Foot of a robot arm that carries 270 kg and weighs 1,382 kg; 300 a year, IP54. Datum: floor under the turning axis, x forward, z up, mm.

- Floor: eight M24 at radius 380, 33° and 49° off x in each quadrant. Four 10 mm dowels at radius 392, 41° off x. Overturning 30 kN m.
- Gear unit on z 228: pilot 212, 16 M16 on 290, pin at x 145; grease drains at radius 162, 45°.
- Cable tube from below: 88, four M5 on 107.
- Stop lever: pivot x −395, z 239, bush 40, M16; stop walls y ±92. A dog sweeps radius 276 above z 239.
- Side covers 202 × 134 at y ±296, z 110: M6 at 180 × 112.
- Rear plate 300 × 190 at x −498, z 125: six M6.
- Floor cover 560: eight M6 on 536.
- Lifting feet, z 46: M12 at x ±174, y ±268/±304.
- Grommet 88 and earth bar on a wall at x −290.
- Mastering gauge: hole 6 at x 18, z 200, in the side at y −288.
- Box sides, y ±173: two M10 each at x −438, z 76 and 136.

The part is a hollow stand with a box at its back and openings at its sides, rear, top and underside. At 300 a year I cast it in sand, in ductile iron, with cores for the rooms. A weldment would need the cone, the boxes and every boss fitted by hand.

A cone carries the moment from the gear unit to the anchors. It widens from radius 195 to 281, with a wall of about 26. The deck is 35 thick: 30 kN m on 16 screws pulls the worst with 4 × 30 / (16 × 0.29) = 26 kN.

Only four feet touch the floor. The plate between them stands 8 mm clear. The floor cover hangs from z 12, and 1.2 of gasket, 4 of sheet and 3.3 of screw head leave 3.5 mm under it, so a hump of up to 3 mm in the floor between the feet can't lift the stand.

The connector box has walls of about 20 mm. Its top is notched to y ±92, which gives the lever its two stops, and its front above the notch floor stays at x −283, over 20 mm clear of the dog's sweep. Machined faces carry 4 mm of stock. The side faces stay as cast.

CAD program (build123d, mm):

```python
"""Base."""

import math
from collections import namedtuple
from functools import cache
from build123d import *

FLOOR = Location()
STOCK = 4  # on the machined faces of castings
DRAFT = 1.5
LEAD_IN = 1  # chamfer of seats and spigots
SEAT_PLAY = 0.02  # goes onto the seat of a bought spigot: H7 on h7
GROMMET_D = 76
POINT = 118  # of a drill
Size = namedtuple("Size", "pitch clear head socket sunk")  # ISO 4762; clearance to ISO 273
METRIC = {3: Size(0.5, 3.4, 5.5, 2.5, 6), 4: Size(0.7, 4.5, 7, 3, 8), 5: Size(0.8, 5.5, 8.5, 4, 10), 6: Size(1, 6.6, 10, 5, 11), 8: Size(1.25, 9, 13, 6, 15),
          10: Size(1.5, 11, 16, 8, 18), 12: Size(1.75, 13.5, 18, 10, 20), 16: Size(2, 17.5, 24, 14, 26), 24: Size(3, 26, 36, 19, 40)}
Taper = namedtuple("Taper", "pitch length socket")  # DIN 906: a plug whose thread tapers 1:16, so that it wedges and seals in the mouth of its hole
TAPER = {8: Taper(1, 8, 4), 10: Taper(1, 8, 5), 20: Taper(1.5, 10, 10)}
Holes = namedtuple("Holes", "face spots d depth tap tap_depth sink sink_d reamed pitch", defaults=(0, 0, 0, 0, False, 0))
Seat = namedtuple("Seat", "face d height cored bore", defaults=(0, False))


def top(z, x=0, y=0):
    return Plane((x, y, z), (1, 0, 0), (0, 0, 1))


def under(z, x=0, y=0):
    return Plane((x, y, z), (1, 0, 0), (0, 0, -1))


def near(y, x=0, z=0):
    """A face that looks to the robot's right. Its own axes are x and z."""
    return Plane((x, y, z), (1, 0, 0), (0, -1, 0))


def far(y, x=0, z=0):
    return Plane((x, y, z), (1, 0, 0), (0, 1, 0))


def front(x, y=0, z=0):
    return Plane((x, y, z), (0, 1, 0), (1, 0, 0))


def rear(x, y=0, z=0):
    return Plane((x, y, z), (0, 1, 0), (-1, 0, 0))


def polar(radius, angle):
    return radius * math.cos(math.radians(angle)), radius * math.sin(math.radians(angle))


def ring(circle, count, start=0):
    return [polar(circle / 2, start + 360 * k / count) for k in range(count)]


def corners(width, height):
    return [(sx * width / 2, sy * height / 2) for sx, sy in ((1, 1), (-1, 1), (-1, -1), (1, -1))]


def tapped(face, spots, size, depth, through=False):
    """Blind holes are drilled two and a half pitches deeper than their thread."""
    pitch = METRIC[size].pitch
    return Holes(face, spots, round(size - pitch + 0.01, 1), depth + (3 * pitch + 1 if through else math.ceil(2.5 * pitch)), size, depth + (2 * pitch if through else 0))


def ported(face, spots, size, depth):
    """Holes of this depth for taper plugs. Only the mouth is tapped."""
    pitch, length, _ = TAPER[size]
    return Holes(face, spots, size - pitch, depth, size, length + 2 * pitch + 0.5, pitch=pitch)


def clear(face, spots, size, depth, sink=0):
    return Holes(face, spots, METRIC[size].clear, depth + 1, sink=sink, sink_d=METRIC[size].sunk if sink else 0)


def reamed(face, spots, d, depth):
    return Holes(face, spots, d, depth, reamed=True)


def dowelled(face, spots, d=10):
    """Holes for dowels of 10 x 30 or 6 x 20, which stand half in each piece."""
    return reamed(face, spots, d, {10: 17, 6: 12}[d])


def gauge_hole(face):
    """Each joint has two, one on either link. They lie parallel when the axis is at zero, and only then does the mastering gauge enter both."""
    return reamed(face.offset(2), [(0, 0)], 6, 13)


def gland_taps(face, d=GROMMET_D):
    """For the flange that is screwed over a grommet of this diameter."""
    return tapped(face, ring(d + 18, 4, 45), 5, 10)


def outline(*points):
    """A flat face through corners (x, y), or (x, y, radius) where they are rounded."""
    path = []
    for before, here, after in zip(points[-1:] + points[:-1], points, points[1:] + points[:1]):
        at = Vector(here[:2])
        if len(here) < 3 or not here[2]:
            path.append([at])
            continue
        a, b = (Vector(before[:2]) - at).normalized(), (Vector(after[:2]) - at).normalized()
        half = math.acos(a.dot(b)) / 2
        run = here[2] / math.tan(half)
        path.append([at + a * run, at + (a + b).normalized() * (here[2] / math.sin(half) - here[2]), at + b * run])
    edges = []
    for corner, following in zip(path, path[1:] + path[:1]):
        edges += [Edge.make_three_point_arc(*corner)] if len(corner) > 1 else []
        edges += [Edge.make_line(corner[-1], following[0])] if (following[0] - corner[-1]).length > 1e-6 else []
    face = Face(Wire(edges))
    return face if face.normal_at().Z > 0 else -face


def oblong(x0, x1, y0, y1, r=0):
    return outline((x0, y0, r), (x1, y0, r), (x1, y1, r), (x0, y1, r))


def disc(d, x=0, y=0):
    return Face(Wire.make_circle(d / 2, Plane((x, y, 0))))


def raised(face, shape, height, taper=0, mode=Mode.ADD):
    """Extrudes a flat shape from a face along its normal, or against it if the height is negative."""
    extrude(face * shape, abs(height), dir=face.z_dir * math.copysign(1, height), taper=taper, mode=mode)


def pocket(face, shape, height):
    raised(face, shape, height, mode=Mode.SUBTRACT)


def spun(face, *profile):
    """The solid that a profile of (radius, height) sweeps about the normal of a face."""
    return Solid.revolve(Plane(face.origin, face.x_dir, -face.y_dir) * outline(*profile), 360, Axis(face.origin, face.z_dir))


def turned(face, *profile, mode=Mode.ADD):
    add(spun(face, *profile), mode=mode)


def drill(*sets):
    """Cuts sets of holes, with their threads at the major diameter, counterbores and drill points."""
    for holes in sets:
        r, mouth = holes.d / 2, (holes.sink_d or holes.tap or holes.d) / 2
        step = holes.sink or holes.tap_depth
        wall = [(mouth, 0), (mouth, -step), (r, -step)] if step else [(r, 0)]
        tool = spun(Plane.XY, (0, 0), *wall, (r, -holes.depth), (0, -holes.depth - r / math.tan(math.radians(POINT / 2))))
        add([place * tool for place in places(holes)], mode=Mode.SUBTRACT)


def machine(*seats):
    """Cuts round seats. A bore has a lead-in at its mouth, which lies a cut's depth under the raw face."""
    for seat in seats:
        r, mouth = seat.d / 2, seat.height - STOCK
        wall = [(r, mouth - LEAD_IN), (r + LEAD_IN, mouth), (r + LEAD_IN, seat.height)] if seat.bore else [(r, seat.height)]
        turned(seat.face, (0, 0), (r, 0), *wall, (0, seat.height), mode=Mode.SUBTRACT)


def faced(face, d, cored=0, height=STOCK + 1):
    return Seat(face, d, height, cored)


def bored(face, d, depth, cored=0):
    """A bore of this depth under a machined face."""
    return Seat(face.offset(-depth), d, depth + STOCK, cored, True)


def seat_for(d):
    return round(d + SEAT_PLAY, 2)


def places(holes, frame=FLOOR, sunk=False):
    """Where each hole's mouth lies, or the floor of its counterbore."""
    return [frame * holes.face.location * Pos(x, y, -holes.sink * sunk) for x, y in holes.spots]


Reducer = namedtuple("Reducer", "name flange_d flange spigot_d spigot back out_d out_z bore case_circle case_count case_size sink kg")
REDUCERS = {
    1: Reducer("hollow cycloidal reducer 400C, 3920 N m, 1:37", 472, 48, 384, 8, 40, 380, 84, 132, 440, 24, 12, 13, (31, 72, 8)),
    2: Reducer("cycloidal reducer 700N, 7000 N m, 1:250", 380, 40, 326, 14, 65, 306, 105, 58, 352, 24, 12, 13, (18, 81, 3)),
    3: Reducer("cycloidal reducer 500N, 4900 N m, 1:240", 320, 30, 270, 14, 70, 250, 58, 58, 294, 24, 12, 13, (12, 40, 4.5)),
    4: Reducer("hollow cycloidal reducer 155C, 1470 N m, 1:77", 340, 70, 262, 8, 8, 284, 73, 94, 310, 12, 10, 0, (16, 19, 2.4)),
    5: Reducer("cycloidal reducer 125N, 1225 N m, 1:81", 221, 24, 182, 28, 24, 160, 56, 36, 202, 16, 8, 12, (4.5, 9, 0.5)),
    6: Reducer("cycloidal reducer 80N, 784 N m, 1:141", 190, 60, 140, 6, 6, 150, 68, 34, 172, 12, 8, 9, (6, 3.7, 0.3))}
BASE_TOP, PLATE_TOP, PLATE_UNDER = 228, 36, 8
PLATE_D, PLATE_SIDE, FOOT_R, FOOT_FROM, FOOT_TO = 700, 358, 418, 27, 60  # the feet span these angles from the x axis
NECK_R, CONE_R, BASE_WALL, BASE_DECK = 195, 281, 26, 35
SIDE_Y, SIDE_HALF, SIDE_Z, LOBE_TOP = 296, 105, 110, 222  # the side boxes, and the middle of their covers
BOX_REAR, BOX_FRONT, BOX_HALF, BOX_UNDER, BOX_TOP, BOX_FLOOR = -498, -283, 166, 16, 283, 222  # the connector box
NOTCH_REAR, NOTCH_HALF = -440, 92
SIDE_COVER, SIDE_WINDOW = (202, 134), (150, 86)
PANEL, PANEL_WINDOW, PANEL_Z = (300, 190), (250, 140), 125
BRACKET_X = 200
BRACKET_Y = 286
BRACKET_PAD = 46
FOOT_HOLES, FOOT_SPAN = [(-26, -18), (-26, 18)], (-54, 12)  # the holes and the length of a lifting bracket's foot, from BRACKET_X and BRACKET_Y
BOX_PAD_X, BOX_PAD_Y = -438, BOX_HALF + 7
TUBE_1_D = 88
TUBE_1_FLANGE = 118
CARRIER_PILOT, CARRIER_RECESS = 212, 6  # on reducers 1 and 4
BULKHEAD_X, BULKHEAD, BULKHEAD_HOLE = -290, 20, 88  # the wall in the connector box that holds the harness
DRAIN_R, DRAIN_ANGLE, DRAIN_Z = 162, 45, 208  # the grease of axis 1 runs out through the carrier and the neck
STOP_SHEET = 25  # the ring and the lever that stop axis 1 lie in one plane, under the case of reducer 1
LEVER_X, LEVER_Z = -395, BASE_TOP + REDUCERS[1].out_z - REDUCERS[1].flange - STOP_SHEET  # the lever's pivot
LEVER_BORE, LEVER_SOCKET = 40, 10  # the boss takes the foot of the lever's bush this deep
MARK_X = 18  # the zero mark of axis 1 and its gauge holes


def four(x, y):
    return [(sx * x, sy * y) for sx in (1, -1) for sy in (1, -1)]


DECK_UNDER = under(BASE_TOP - BASE_DECK)
ANCHORS = Holes(top(PLATE_TOP), [p for angle in (33, 49) for p in four(*polar(380, angle))], 25, PLATE_TOP + 1)  # M24 floor bolts; their washers clear the brackets' feet
FLOOR_DOWELS = reamed(top(PLATE_TOP), four(*polar(392, 41)), 10, PLATE_TOP + STOCK + 1)
BASE_BOLTS = clear(DECK_UNDER, ring(290, 16, 11.25), 16, BASE_DECK + STOCK)
BRACKET_TAPS = tapped(top(BRACKET_PAD), [p for x, y in FOOT_HOLES for p in four(BRACKET_X + x, BRACKET_Y + y)], 12, 26)
SIDE_TAPS = [tapped(face, corners(SIDE_COVER[0] - 22, SIDE_COVER[1] - 22), 6, 12) for face in (near(-SIDE_Y, 0, SIDE_Z), far(SIDE_Y, 0, SIDE_Z))]
PANEL_TAPS = tapped(rear(BOX_REAR, 0, PANEL_Z), corners(PANEL[0] - 24, PANEL[1] - 24) + [(0, s * (PANEL[1] / 2 - 12)) for s in (1, -1)], 6, 11)
BOX_PAD_TAPS = [tapped(face, [(0, 30), (0, -30)], 10, 14) for face in (near(-BOX_PAD_Y, BOX_PAD_X, 106), far(BOX_PAD_Y, BOX_PAD_X, 106))]
TUBE_1_TAPS = tapped(DECK_UNDER, ring(TUBE_1_FLANGE - 11, 4, 0), 5, 10)
FLOOR_COVER_D, FLOOR_WINDOW = 560, 510
FLOOR_COVER_TAPS = tapped(under(PLATE_UNDER + STOCK), ring(FLOOR_COVER_D - 24, 8, 22.5), 6, 11)
BULKHEAD_FACE = rear(BULKHEAD_X, 0, 110)
BULKHEAD_TAPS = gland_taps(BULKHEAD_FACE, BULKHEAD_HOLE)
EARTH_BAR_FACE = rear(BULKHEAD_X, -100, 118)
EARTH_BAR_TAPS = tapped(EARTH_BAR_FACE, [(0, 51), (0, -51)], 6, 11)
DRAIN_FACE = Plane((*polar(214, DRAIN_ANGLE), DRAIN_Z), z_dir=(*polar(1, DRAIN_ANGLE), 0))
DRAIN_TAP = ported(DRAIN_FACE, [(0, 0)], 10, 218 - DRAIN_R)
DRAIN_HOLE = Holes(top(BASE_TOP), [polar(DRAIN_R, DRAIN_ANGLE)], 8, BASE_TOP - DRAIN_Z)
LEVER_TAP = tapped(top(LEVER_Z - LEVER_SOCKET, LEVER_X), [(0, 0)], 16, 25)
BASE_DOWEL = dowelled(top(BASE_TOP), [(145, 0)])
BASE_HOLES = [ANCHORS, FLOOR_DOWELS, BASE_BOLTS, BRACKET_TAPS, *SIDE_TAPS, PANEL_TAPS, *BOX_PAD_TAPS, TUBE_1_TAPS, FLOOR_COVER_TAPS, BULKHEAD_TAPS, EARTH_BAR_TAPS, DRAIN_TAP, DRAIN_HOLE, LEVER_TAP, BASE_DOWEL,
              gauge_hole(near(8 - SIDE_Y, MARK_X, 200))]
BASE_UNDER_SEATS = [faced(under(0), 2 * FOOT_R + 20, FLOOR_COVER_D), faced(FLOOR_COVER_TAPS.face, FLOOR_COVER_D + 4, FLOOR_WINDOW - 16), faced(DECK_UNDER, 330, TUBE_1_D - 10)]
BASE_TOP_SEATS = [faced(top(BASE_TOP), 2 * NECK_R + 10, TUBE_1_D - 10), bored(top(BASE_TOP), seat_for(CARRIER_PILOT), CARRIER_RECESS, TUBE_1_D - 10),
                  bored(top(BASE_TOP - CARRIER_RECESS), TUBE_1_D, BASE_DECK - CARRIER_RECESS + 1, TUBE_1_D)]
LEVER_SEATS = [faced(top(LEVER_Z, LEVER_X), 80), bored(top(LEVER_Z, LEVER_X), LEVER_BORE, LEVER_SOCKET)]


def foot(sx, sy):
    return outline(*[(sx * x, sy * y, r) for x, y, r in ((*polar(300, FOOT_FROM - 2), 0), (*polar(FOOT_R + 3, FOOT_FROM), 22), (*polar(FOOT_R + 12, 43.5), 300),
                                                        (*polar(FOOT_R + 3, FOOT_TO), 22), (*polar(300, FOOT_TO + 2), 0))])


@cache
def base_skin():
    with BuildPart() as skin:
        with BuildSketch() as plate:
            Circle(PLATE_D / 2)
            Rectangle(400, 2 * PLATE_SIDE)
            add([foot(sx, sy) for sx, sy in four(1, 1)])
        raised(top(PLATE_UNDER), plate.face(), PLATE_TOP - PLATE_UNDER)
        for sx, sy in four(1, 1):
            raised(top(PLATE_UNDER), foot(sx, sy), -PLATE_UNDER - STOCK)
        turned(top(0), (0, 20), (CONE_R + 30, 20), (CONE_R + 30, PLATE_TOP + 1), (CONE_R, PLATE_TOP + 2, 20), (NECK_R - 2, BASE_TOP + STOCK), (0, BASE_TOP + STOCK))
        with BuildPart() as lobe:
            raised(top(PLATE_TOP - 6), oblong(-SIDE_HALF - 2, SIDE_HALF + 2, -SIDE_Y + 4, SIDE_Y - 4, 36), LOBE_TOP - PLATE_TOP + 6, DRAFT)
            fillet(lobe.edges().group_by(Axis.Z)[-1], 8)
        raised(near(SIDE_Y), oblong(-SIDE_HALF, SIDE_HALF, PLATE_TOP - 8, SIDE_Z + SIDE_COVER[1] / 2 + 4, 8), 2 * SIDE_Y)
        with BuildPart() as box:
            raised(top(BOX_UNDER), oblong(BOX_REAR, -150, -BOX_HALF, BOX_HALF, 8), BOX_FLOOR - BOX_UNDER)
            raised(top(BOX_FLOOR), outline((BOX_REAR, -BOX_HALF, 8), (BOX_FRONT, -BOX_HALF, 14), (BOX_FRONT, -NOTCH_HALF, 14), (NOTCH_REAR, -NOTCH_HALF, 50),
                                           (NOTCH_REAR, NOTCH_HALF, 50), (BOX_FRONT, NOTCH_HALF, 14), (BOX_FRONT, BOX_HALF, 14), (BOX_REAR, BOX_HALF, 8)), BOX_TOP - BOX_FLOOR)
            fillet(box.edges().group_by(Axis.Z)[-1], 4)
            raised(near(BOX_PAD_Y), oblong(BOX_PAD_X - 17, BOX_PAD_X + 17, 38, 152, 6), 2 * BOX_PAD_Y)
        for sx, sy in four(1, 1):
            raised(top(PLATE_TOP - 4), oblong(sx * (BRACKET_X + FOOT_SPAN[0] - 6), sx * (BRACKET_X + FOOT_SPAN[1] - 12), sy * (BRACKET_Y - 38), sy * (BRACKET_Y + 38), 8), BRACKET_PAD - PLATE_TOP + 4)
        raised(DRAIN_FACE, disc(24), -24)
        raised(top(LEVER_Z + STOCK, LEVER_X), disc(72), BOX_FLOOR - 2 - LEVER_Z - STOCK, -3)
    return skin.part


@cache
def base_room():
    """What the core leaves open: the cone, the side boxes and the connector box."""
    deck, wall = BASE_TOP - BASE_DECK - STOCK, 20
    with BuildPart() as room:
        turned(top(0), (0, -50), (CONE_R - BASE_WALL - 4, -50), (CONE_R - BASE_WALL, PLATE_TOP - 6, 30), (NECK_R - 8, deck, 14), (TUBE_1_D / 2 - STOCK, deck),
               (TUBE_1_D / 2 - STOCK, BASE_TOP + 40), (0, BASE_TOP + 40))
        raised(near(SIDE_Y + 30, 0, SIDE_Z), oblong(-SIDE_WINDOW[0] / 2, SIDE_WINDOW[0] / 2, -SIDE_WINDOW[1] / 2, SIDE_WINDOW[1] / 2, 16), 2 * SIDE_Y + 60)
        raised(near(SIDE_Y - 22), oblong(-SIDE_HALF + 18, SIDE_HALF - 18, PLATE_TOP - 4, deck - 4, 20), 2 * SIDE_Y - 44)
        for side in (1, -1):
            raised(top(deck - 30), oblong(-78, 78, side * (NECK_R + 12), side * (SIDE_Y - 26), 20), LOBE_TOP - deck + 30 - wall)
        raised(top(BOX_UNDER + wall), outline((BOX_REAR + 18, -BOX_HALF + wall, 10), (-250, -BOX_HALF + wall, 20), (-215, -60, 20), (-215, 60, 20), (-250, BOX_HALF - wall, 20),
                                              (BOX_REAR + 18, BOX_HALF - wall, 10)), BOX_FLOOR - BOX_UNDER - 2 * wall - 2)
        raised(top(96), oblong(-300, -190, wall + 1 - BOX_HALF, BOX_HALF - wall - 1, 20), BOX_FLOOR - wall - 99)
        raised(front(-260), oblong(-100, 100, BOX_UNDER + wall + 4, deck - 12, 20), 110)
        for side in (1, -1):
            raised(top(BOX_FLOOR - 30), oblong(BOX_REAR + 20, BOX_FRONT - wall, side * (NOTCH_HALF + wall), side * (BOX_HALF - wall - 1), 10), BOX_TOP - BOX_FLOOR + 30 - wall)
        raised(top(BOX_FLOOR - 30), oblong(BOX_REAR + 19, NOTCH_REAR - wall, -130, 130, 8), BOX_TOP - BOX_FLOOR + 29 - wall)
        raised(rear(BOX_REAR + 30, 0, PANEL_Z), oblong(-PANEL_WINDOW[0] / 2, PANEL_WINDOW[0] / 2, -PANEL_WINDOW[1] / 2, PANEL_WINDOW[1] / 2, 16), 60)
        pocket(BULKHEAD_FACE, oblong(-BOX_HALF, BOX_HALF, -110, 100) - disc(BULKHEAD_HOLE), -BULKHEAD)
        raised(top(BOX_FLOOR - wall, LEVER_X), disc(56), -14, 10, Mode.SUBTRACT)  # under the lever's screw
    return room.part


with BuildPart() as base:
    add(base_skin())
    add(base_room(), mode=Mode.SUBTRACT)
    machine(*BASE_UNDER_SEATS, *BASE_TOP_SEATS, *LEVER_SEATS)
    drill(*BASE_HOLES)

result = base.part
```
